- Base for an exhibition model of a lunar lander, about 6 kg, in a display case 700 mm square inside. It lies flat on the case's floor.
- The lander stands on four feet, on the diagonals, 325 mm from the centre.
- Each foot has a flat sole 40 mm across. Under it is a spigot 14 mm in diameter and 3 mm long.
- When the legs are lowered, each foot moves 10.4 mm outward. The base must locate the feet in both stances, and no opening may show beside a sole.
- The lander is lifted straight off, without tools.
- Visitors must be able to see the engines from below.
- Three a year, used indoors.

The engines must stay in view, so the plate is clear acrylic with a star-shaped window in the middle. It is one flat outline, which a laser cuts without tooling. At 10 mm thick it takes the 3 mm spigots with room to spare.

Four arms run out to 100 mm lobes centred on the feet, which makes the plate 560 mm across.

A round hole would hold a foot in one stance only. Each lobe has a radial slot 14.6 mm wide instead, with 0.3 mm of play on each side of the spigot. Its end centres lie 1 mm inside and 11 mm outside the foot's first position, so the 10.4 mm of travel fits. The slot's outer end is 18.3 mm from the foot's centre, under the 20 mm radius of the sole. In the lowered stance the sole still covers the inner end.

Three more holes pierce each arm, 60, 25 and 14 mm across. All outer corners are rounded.

CAD program (FreeCAD, mm):

```python
"""Stand."""

import FreeCAD as App
import Part
from FreeCAD import Vector
from math import hypot

STAND_T, STAND_LOBE_D = 10, 100
STAND_EDGE = [(0, 86), (76, 162), (156, 181), (186, 236), (230, 230)]  # half an arm
STAND_ROUNDS = (32, 70, 55, 40)  # between the arms, shoulder, neck, lobe
STAND_HOLES = [(160, 60), (226, 25), (266, 14)]  # along each arm, across
STAND_WINDOW, STAND_WINDOW_ROUNDS = [(0, 41), (79, 79)], (40, 18)
STAND_SLOT, STAND_SLOT_W = (-1, 11), 14.6  # under each sole, along the arm: takes its spigot at any setting of the strut
FOOT_OUT = 325
Z = Vector(0, 0, 1)


def four_arms(half):
    """A four-armed outline from half an arm, which runs from the y axis to the diagonal."""
    arm = [Vector(y, x, 0) for x, y in half] + [Vector(x, y, 0) for x, y in half[-2:0:-1]]
    return [App.Rotation(Z, 90 * k).multVec(p) for k in range(4) for p in arm]


def plate(points):
    """A plate of the stand's thickness with the given outline."""
    return Part.Face(Part.makePolygon(points + points[:1])).extrude(Z * STAND_T)


def on_arms(shape):
    """Copies of a shape on the x axis, turned onto the four arms."""
    return [shape.rotated(Vector(0, 0, 0), Z, 45 + 90 * k) for k in range(4)]


def round_corners(shape, rounds):
    """Rounds the upright edges, one radius for each distance from the middle, going outwards."""

    def corners(s):
        upright = [e for e in s.Edges if e.BoundBox.ZLength > STAND_T / 2]
        return [(round(hypot(e.CenterOfMass.x, e.CenterOfMass.y)), e) for e in upright]

    distances = sorted({d for d, e in corners(shape)})
    for distance, radius in zip(distances, rounds):
        shape = shape.makeFillet(radius, [e for d, e in corners(shape) if d == distance])
    return shape


# each lobe's seam faces the middle, inside the arm
lobe = Part.makeCylinder(STAND_LOBE_D / 2, STAND_T, Vector(-FOOT_OUT, 0, 0))
stand = plate(four_arms(STAND_EDGE)).multiFuse(on_arms(lobe)).removeSplitter()
stand = round_corners(stand, STAND_ROUNDS)

cuts = []
for out, d in STAND_HOLES:
    cuts += on_arms(Part.makeCylinder(d / 2, STAND_T, Vector(out, 0, 0)))

x0, x1 = FOOT_OUT + STAND_SLOT[0], FOOT_OUT + STAND_SLOT[1]
r = STAND_SLOT_W / 2
slot = Part.Wire([
    Part.LineSegment(Vector(x0, -r, 0), Vector(x1, -r, 0)).toShape(),
    Part.Arc(Vector(x1, -r, 0), Vector(x1 + r, 0, 0), Vector(x1, r, 0)).toShape(),
    Part.LineSegment(Vector(x1, r, 0), Vector(x0, r, 0)).toShape(),
    Part.Arc(Vector(x0, r, 0), Vector(x0 - r, 0, 0), Vector(x0, -r, 0)).toShape(),
])
cuts += on_arms(Part.Face(slot).extrude(Z * STAND_T))

window = round_corners(plate(four_arms(STAND_WINDOW)), STAND_WINDOW_ROUNDS)
cuts.append(window)

result = stand.cut(cuts)
Part.show(result)
```
